The 7 mm rubber mains cord of a heavy hand tool must be anchored inside its plastic grip, so that a 100 N tug never reaches the wires. With the cord's axis as datum, the grip provides two ribs that support the cord 3.5 mm below it, and two screw bosses, 6.5 mm in diameter at the foot and 6 mm at the top, whose tops lie 1.1 mm above it and 7 mm to either side; 2.9 mm tapping screws fit them. The piece that closes the anchor must be insulating and flame retardant, gentle to the jacket and hard to fit wrongly, and 3,000 are used yearly.

The bosses set how hard the cord is squeezed, so the fitter can't overtighten it. The clamp is a bar 20.5 x 6.5 x 5 mm with two 3.2 mm holes at 14 mm pitch, moulded in glass-filled V0 nylon.

A round groove of the cord's own radius is sunk 1 mm into both its underside and its top. Once the bar sits on the bosses, the lower groove's roof is 2.1 mm above the cord's axis and the ribs are 3.5 mm below. That leaves 5.6 mm for a 7 mm cord, a squeeze of one fifth, and the curved groove spreads it over the jacket.

The two grooves leave the bar 3 mm at mid-span, where it bends most. A 3 mm bar with one groove needs a 1 mm crown on top to keep as much, and nothing keeps that bar from being screwed down upside down: the crown then leaves the cord only 3.6 mm, and can crush its cores. With the same groove in both faces, either face may lie on the cord, and the bar fits either way round. Screws 13 mm long reach 8 mm into the bosses, and their heads clear the grip's cover by 4 mm. Its hold at 100 N is still to be tested.

The part in CadQuery (millimetres):

```python
"""Cord clamp. Moulded bar that two screws draw onto the cord; it squeezes the jacket by a fifth against the grip's two ribs.
Both faces have the same groove, so either may lie on the cord.
Origin at the middle of its underside, which comes to rest 1.1 mm above the cord's axis; the cord runs along Y"""

import cadquery as cq

CORD_D = 7
CLAMP_PITCH = 14
CLAMP_T = 5  # leaves 3 between the grooves
CLAMP_Z = 2.5  # underside above the cord's axis when the groove first touches the cord, before the squeeze

clamp = cq.Workplane("XY").slot2D(CLAMP_PITCH + 6.5, 6.5).extrude(CLAMP_T, taper=1)
holes = (
    cq.Workplane("XY")
    .rarray(CLAMP_PITCH, 1, 2, 1)
    .circle(1.6)
    .extrude(CLAMP_T, taper=-1)
)
grooves = (
    cq.Workplane("XZ")
    .pushPoints([(0, -CLAMP_Z), (0, CLAMP_T + CLAMP_Z)])
    .circle(CORD_D / 2)
    .extrude(4, both=True)
)

result = clamp.cut(holes).cut(grooves)
```
